A green light on top of a milling machine shows from across the room that it is running. This part spreads the light of a small lamp board. Datum: the inner face of the cabin's right cheek, the tower's front face (y to the rear), the roof's top.
- The cheek has M4 threads at y 53 and 81, 65 mm below the roof.
- The curved front cover has a slot 17 mm wide beside the cheek, from 87 mm below the roof up to the cover's rear end. The curve has a radius of 170 mm and starts 153 mm below the roof. The cover ends at y 95 and the roof starts at y 98.
- The board, 16 x 64 mm, carries six LEDs on its upper side. It hangs from this part by M3 screws 9 mm from the cheek, at y 35 and 89, 89 mm below the roof, and the LEDs need 6 mm of room.
- The machine passes under doors, so nothing may stand more than 60 mm above the roof.
- Indoor use, wiped with ethanol now and then.
- 300 a year.

The light has to travel from a board inside the tower to an edge that can be seen outside. A thick clear plate does that by itself, so the lens is one piece of green cast acrylic, 16 mm thick, set on edge in the 17 mm slot. Cast sheet of this thickness may be up to 2 mm oversize, so each sheet is measured, and none over 16.5 mm is used. Laser cutting gives any outline and leaves a clear edge, without a mould.

The outline follows the tower's curve, rises to 34 mm above the roof, and runs back over the roof's front edge with a gap of 0.5 mm. It therefore stands in view from the front and from both sides. With clear surfaces, though, it would look dull from there: the flat faces reflect all the light that enters from below, and the edge sends it steeply upward. So all that stands outside, the edge and both flat faces, is rubbed matt with wet 240 grit paper, and scatters the light into the room. What lies inside the cover is masked and stays clear, to lead the light up.

Below, two feet 6 mm high take the board's M3 screws and keep the LEDs clear of the lens. The M4 screws pass through 5 mm holes, which gives the plastic room to expand. Ethanol can craze acrylic under stress, so the screws are only lightly tightened. Laser cutting leaves stress in the edges too, so the lens is annealed after all other work, the rubbing included, for 6 hours at 80 °C with slow cooling. Wiping still needs a test.

The model, in build123d:

```python
"""Status lens, drawn from the machine's middle, front and floor: the brief's datum lies at x 345, y 485, z 1880."""

import math
from build123d import *

RIGHT = (1, 0, 0)
BACK = (0, 1, 0)
UP = (0, 0, 1)
CUT = Mode.SUBTRACT


def grid(xs, ys, zs):
    """Every point with one of these x, y and z."""
    listed = lambda v: v if isinstance(v, (list, tuple, range)) else [v]
    return [(x, y, z) for x in listed(xs) for y in listed(ys) for z in listed(zs)]


def shifted(points, way, by):
    return [tuple(Vector(p) + Vector(way) * by) for p in points]


def sin(degrees):
    return math.sin(math.radians(degrees))


def tan(degrees):
    return math.tan(math.radians(degrees))


PITCH = {3: 0.5, 4: 0.7, 5: 0.8, 6: 1, 8: 1.25, 10: 1.5, 12: 1.75, 16: 2}
TAP_DRILL = {3: 2.5, 4: 3.3, 5: 4.2, 6: 5, 8: 6.8, 10: 8.5, 12: 10.2, 16: 14}
HEIGHT = 1880
PANEL = 345  # the cheek's inner face, from the machine's middle
ROOF_FRONT = 583
LENS_WIDTH, LENS_LOW, LENS_FEET, LENS_HOLE = 16, 1797, (520, 574), 5
LENS_SCREWS = grid(PANEL - LENS_WIDTH, (538, 566), 1815)
BOARD = 1.6
LAMP_BOARD_AT = (PANEL - LENS_WIDTH / 2 - 1, sum(LENS_FEET) / 2, LENS_LOW - 6 - BOARD)
LAMP_BOARD_SCREWS = grid(LAMP_BOARD_AT[0], LENS_FEET, LAMP_BOARD_AT[2])


def outline(corners):
    """A face through corners (u, v), or (u, v, radius) where they are rounded."""
    points, spans = [Vector(*c[:2]) for c in corners], []
    for k, corner in enumerate(corners):
        here, radius = points[k], corner[2] if len(corner) > 2 else 0
        before, after = (points[k - 1] - here).normalized(), (points[(k + 1) % len(points)] - here).normalized()
        half = before.get_angle(after) / 2
        run, rise = (radius / tan(half), radius / sin(half) - radius) if radius else (0, 0)
        spans.append((here + before * run, here + (before + after).normalized() * rise if radius else None, here + after * run))
    edges = []
    for (start, middle, end), following in zip(spans, spans[1:] + spans[:1]):
        edges += [Edge.make_three_point_arc(start, middle, end)] if middle is not None else []
        edges += [Edge.make_line(end, following[0])] if (end - following[0]).length > 1e-6 else []
    return Face(Wire(edges))


def sketch_plane(axis, at):
    return {"X": Plane.YZ.offset(at), "Y": Plane.XZ.offset(-at), "Z": Plane.XY.offset(at)}[axis]


def sketch_on(axis, at, corners):
    """The outline square to an axis. Its corners are (y, z) on X, (x, z) on Y and (x, y) on Z."""
    return sketch_plane(axis, at) * outline(corners)


def prism(axis, span, corners, mode=Mode.ADD):
    extrude(sketch_on(axis, span[0], corners), amount=span[1] - span[0], dir={"X": RIGHT, "Y": BACK, "Z": UP}[axis], mode=mode)


def bosses(points, way, diameter, length, mode=Mode.ADD):
    with Locations(*[Plane(p, z_dir=way) for p in points]):
        Cylinder(diameter / 2, length, align=(Align.CENTER, Align.CENTER, Align.MIN), mode=mode)


def holes(points, way, diameter, depth):
    bosses(points, way, diameter, depth, CUT)


def tapped(points, way, size, depth):
    """Blind threads, with the tap drill's hole three pitches deeper."""
    holes(points, way, size, depth)
    holes(points, way, TAP_DRILL[size], depth + math.ceil(3 * PITCH[size]))


# Laser-cut, drilled and tapped, then rubbed matt on all that stands outside the cover, and annealed last
foot, rear = LENS_LOW - 6, ROOF_FRONT - 1
with BuildPart() as lens:
    prism("X", (PANEL - LENS_WIDTH, PANEL), [
        (rear, foot), (rear, HEIGHT + 0.5, 0), (655, HEIGHT + 0.5), (655, HEIGHT + 3), (582, 1917, 20), (520, 1868, 130), (486, LENS_LOW, 4),
        (LENS_FEET[0] - 6, LENS_LOW), (LENS_FEET[0] - 6, foot), (LENS_FEET[0] + 5, foot), (LENS_FEET[0] + 5, LENS_LOW),
        (LENS_FEET[1] - 5, LENS_LOW), (LENS_FEET[1] - 5, foot)])
    holes(LENS_SCREWS, RIGHT, LENS_HOLE, LENS_WIDTH)
    tapped(shifted(LAMP_BOARD_SCREWS, UP, BOARD), UP, 3, 10)

result = lens.part
```
